- Part of the overload valve in a hand-pumped hydraulic jack: it carries the spring's push to the valve ball and keeps ball and spring in line.
- Datum: the centre of the seated ball. The ball is 3 mm, on a 2 mm seat at the tip of a 118° drill point.
- Bore: 9 mm, ending in that drill point.
- Spring: 8.4 mm outside, 1.6 mm wire, 17.7 N/mm. Its end must sit 5.8 mm behind the datum, since this sets the opening pressure.
- Oil that spills past the ball leaves through a hole about 32 mm behind it, so it has to get past this part freely.
- Load: 204 N with the valve shut at its highest setting, about 230 N with the ball lifted 1.5 mm.
- It slides with the ball and always lies in oil.
- 4,000 are needed a year.

Guiding in the bore and letting oil by are opposite demands, and a hexagon meets both. At 7 mm across flats it is 8.1 mm over its corners, which guide it in the 9 mm bore, while each flat leaves a gap of 1 mm. So it is turned and parted from free-cutting hexagon bar, and the flats need no machining. It lies in oil and stays bare.

The spring's wire has a mean diameter of 8.4 - 1.6 = 6.8 mm, so the 7 mm hexagon still supports it all round.

In the front face is a 90° cup, 2.6 mm wide, which centres the ball. The ball's centre then stands 0.8 mm off the face, and a head 5 mm thick puts the spring at the 5.8 mm asked for. The corners are turned off at 30°; left sharp, they could touch the drill point when the follower sits to one side.

Behind the head a 5 mm stem, 10 mm long, stands in the spring's 5.2 mm inside and centres it. Its end is chamfered.

CAD program (CadQuery, mm):

```python
"""Follower. Carries the overload ball in a cup; its corners guide it, oil passes its flats, and its stem centres the spring.
z = 0 is the face that the spring sits on; the cup faces +z, and the ball's centre, the brief's datum, lies at z = 5.8."""

from math import cos, radians, tan
import cadquery as cq

hex_edge = 0.06  # height of the cone that cuts a hexagon's chamfer, in widths across flats; the chamfer itself comes to 0.045
follower_af = 7
follower_h = 5
follower_stem_d = 5
follower_stem = 10
follower_cup = 2.6


def turned(*outline):
    """A round piece from its (radius, z) outline."""
    return cq.Workplane("XZ").polyline(outline).close().revolve(360, (0, 0, 0), (0, 1, 0))


def hexagon(af, height):
    """A hexagon with its corners turned off at 30 degrees."""
    edge = af * hex_edge
    corner = af / 2 + edge / tan(radians(30))
    return (
        cq.Workplane("XY")
        .polygon(6, af / cos(radians(30)))
        .extrude(height)
        .intersect(turned((0, 0), (af / 2, 0), (corner, edge), (corner, height - edge), (af / 2, height), (0, height)))
    )


follower = (
    hexagon(follower_af, follower_h)
    .cut(turned((0, follower_h), (follower_cup / 2, follower_h), (0, follower_h - follower_cup / 2)))
    .union(cq.Workplane("XY").circle(follower_stem_d / 2).extrude(-follower_stem))
    .faces("<Z")
    .edges()
    .chamfer(0.5)
)

result = follower
```
